Users of an incubator lead their own probes into its chamber from behind. They need a clear way at least 35 mm wide, which leaks neither chamber air nor heat into the space behind the chamber.

Along its axis, measured from the case's front face, the passage meets:

| Neighbour | Position | Opening |
|---|---|---|
| Air duct's front sheet | 535 mm | 48 mm |
| Chamber's rear wall, gas-tight joint | 565 mm | 44.6 mm |
| Insulation | 575 to 625 mm | 45 mm |
| Rear cover's outer face | 730 mm | 50 mm |

A silicone plug closes each end. Its sealing beads are 42.6 mm across and its head 54 mm; the head should seat on the passage itself, not on duct or cover. Users pull the plugs by hand.

The chamber reaches 180 °C, and the rear cover must stay below 70 °C. Cleaning is with 70% ethanol. One per cabinet, 1,000 a year.

One straight tube crosses everything from the air duct to the rear cover, so a probe never meets an edge or a gap on its way. I take 304 stainless tube, 44.45 mm outside with a 1.2 mm wall, saw it to 197 mm, weld it into the chamber's rear wall and electropolish it with the chamber.

The bore is 42.05 mm, 7 mm more than users need. It squeezes the plugs' beads by 0.55 mm across the diameter, which seals and still lets a hand pull them out.

Each end stands 1 mm proud, of the duct in front and of the cover behind, so the plugs' heads seat on the tube.

The tube clears the cover's hole by 2.8 mm all round and does not heat it by contact. It leads little heat along itself. Behind the insulation it is bare and sheds heat into the space there, so I count only the insulation's 50 mm: with the chamber at 180 °C, and the bare tube as cool as a 25 °C room, 163 mm² of section passes 163e-6 x 16 x 155 / 0.05 = 8.1 W. The bare tube is warmer than that, so the true flow is smaller. How warm its outer end gets is to be tested.

CAD program (OpenSCAD, mm):

```openscad
// Access tube. z = 0 is its front end, 534 mm behind the case's front face; z runs to the rear.

$fn = 192;

D = 660;
BOX_D = 70;
CD = 570;
NOSE = 5;
BACK = CD - NOSE;
PORT_D = 44.45;
PORT_WALL = 1.2;
DUCT_D = 30;

eps = 0.01;

d = PORT_D;
bore = PORT_D - 2 * PORT_WALL;
length = D + BOX_D + 2 - BACK + DUCT_D;

difference() {
    cylinder(d = d, h = length);
    translate([0, 0, -eps])
        cylinder(d = bore, h = length + 2 * eps);
}
```
